This piece ties a syringe barrel to its pivoting holder and stops the plunger at the end of its stroke. Take x along the barrel from the pivot. The holder is a 2.5 mm ply at x = 0, with seats 24 mm apart across the barrel and a shoulder 3.3 mm beside its axis. A screw driven into the holder last, with its head 0.1 mm outside this piece, keeps it from sliding off again. The barrel is 13.8 mm in diameter and runs from x = -9.1 to its open mouth at 49.4, where a flange 1.5 mm thick spans 24 mm. The plunger's head, 11.7 mm across with crossed ribs of 1 mm, must stop at the mouth. It pulls with 20 N, and with an estimated 51 N in a snatch. With the ram right out, a fixed plate comes within 14 mm of the axis near x = 19, and a 2 mm shaft passes at x = 56.5, 20 mm from it. Children fit it without glue; 50,000 a year.

Holder, flange and stop all lie along one side of the barrel, so one flat piece can join them: 2.5 mm plywood, laser-cut with the face grain along the barrel. It slides on sideways up to the shoulder, and the screw's head then keeps it there.

Two tight notches take the holder and a third takes the flange. The opening is 13 mm wide, which clears the barrel where the ply passes it. Beyond the mouth, a catch reaches down to 0.7 mm from the plunger's rib and meets the head.

The pull bends the wood above the flange. 51 N on a 14 mm lever, over a section 8.5 x 2.5 mm, gives about 24 MPa in bending; the catch sees about 26 across the grain, which needs a test. The cradle stands 21 mm high over the flange and over the holder, where 9 mm remain. Between them its back drops to 13 mm to pass under the fixed plate, and its end slopes away from the shaft.

The model, in build123d:

```python
"""Cylinder cradle. About the pivot, with x along the barrel and the face grain. Its notches take the holder and the flange's wing, and it shuts
the barrel in from nose to mouth. The catch across the mouth stops the plunger's head, and with it the legs."""

import math
from types import SimpleNamespace
from build123d import *

SHEET = 2.5  # bought as 2.4 to 2.6, and set to each batch as measured, so that the slots follow it
TIGHT = 0.08  # a fixed slot is so much under what it takes
SLOT = SHEET - TIGHT
SIDE_PLAY = 0.3  # between plies that turn or slide against each other
SIDES = (-1, 1)  # left and right
WHEEL_D = 28
REAR_AXLE = (77.5, WHEEL_D / 2)
PIVOT = (8.5, 79.5)
RAM_LENGTH = math.dist(PIVOT, REAR_AXLE)
RAM_OUT = 27  # how far the leg plunger stands out
TAB_LEAD_IN = 0.3
HOLDER_SEAT = 24
CRADLE_THROAT, CRADLE_BACK, CRADLE_WEB, CRADLE_CORNER = 13, 13, 6, 1.5  # between its jaws; axis to its back; round the nose and the notches
BRIDGE_HEIGHT, BRIDGE_WIDTH = 21, 8  # over the holder's upper notch, where the plunger's pull on the catch bends the cradle almost as hard as over the flange
CATCH_HEIGHT, CATCH_WIDTH, CATCH_TIP = 21, 7, 3  # the end of the cradle that reaches over the flange and across the mouth
CATCH_GAP, WING_PLAY = 0.7, 0.5  # to the plunger's rib, and over the flange's wing
PAD_TO_AXLE = 5
BARREL_FLOOR = 1
FLANGE_THICKNESS = 1.5
RIB = 1
PAD_THICKNESS = 1.4
LEG_SYRINGE = SimpleNamespace(
    ml=5, ticks=10, long_tick=2, bore=12, outside=13.8, length=57.5, nozzle_offset=0, flange=(24, 16, 9),
    piston=6, seals=(1.2, 4.4), stand_off=13, pad=14, neck=8, neck_length=9, notch=17, bead=False)
LEG_PLUNGER_START = RAM_LENGTH - PAD_TO_AXLE - PAD_THICKNESS / 2 - LEG_SYRINGE.stand_off - LEG_SYRINGE.length
LEG_BARREL_START = LEG_PLUNGER_START - RAM_OUT

mouth = LEG_BARREL_START + LEG_SYRINGE.length
nose, wing = LEG_BARREL_START - BARREL_FLOOR - SIDE_PLAY, mouth - FLANGE_THICKNESS
throat, jaw, over_seat, tip = CRADLE_THROAT / 2, SHEET / 2 + CRADLE_WEB, HOLDER_SEAT / 2 + CRADLE_WEB, RIB / 2 + CATCH_GAP
front, bridge, ramp, rise = nose - CRADLE_WEB, BRIDGE_WIDTH / 2, BRIDGE_HEIGHT - CRADLE_BACK, CATCH_HEIGHT - CRADLE_BACK
outside = [
    (jaw, -over_seat), (-jaw, -over_seat), (front, -throat), (front, CRADLE_BACK),
    (-bridge, BRIDGE_HEIGHT), (bridge, BRIDGE_HEIGHT), (bridge + ramp, CRADLE_BACK),
    (wing - CRADLE_WEB - rise, CRADLE_BACK), (wing - CRADLE_WEB, CATCH_HEIGHT), (mouth, CATCH_HEIGHT), (mouth + CATCH_WIDTH, CRADLE_BACK), (mouth + CATCH_TIP, tip)]
inside = [(mouth - TIGHT / 2, tip), (mouth - TIGHT / 2, throat), (nose, throat), (nose, -throat), (jaw, -throat)]
with BuildPart() as cradle:
    with BuildSketch() as sketch:
        Polygon(*reversed(outside + inside), align=None)
        fillet([sketch.vertices().sort_by_distance(corner)[0] for corner in outside], CRADLE_CORNER)
        Rectangle(SLOT, HOLDER_SEAT, mode=Mode.SUBTRACT)
        with Locations((wing + FLANGE_THICKNESS / 2, 0)):
            SlotOverall(LEG_SYRINGE.flange[0] + 2 * WING_PLAY, FLANGE_THICKNESS - TIGHT, rotation=90, mode=Mode.SUBTRACT)
        lips = [(wing, throat), *[(x * SLOT / 2, y * throat) for x in SIDES for y in SIDES]]
        chamfer([sketch.vertices().sort_by_distance(corner)[0] for corner in lips], TAB_LEAD_IN)
    extrude(amount=SHEET)

result = cradle.part
```
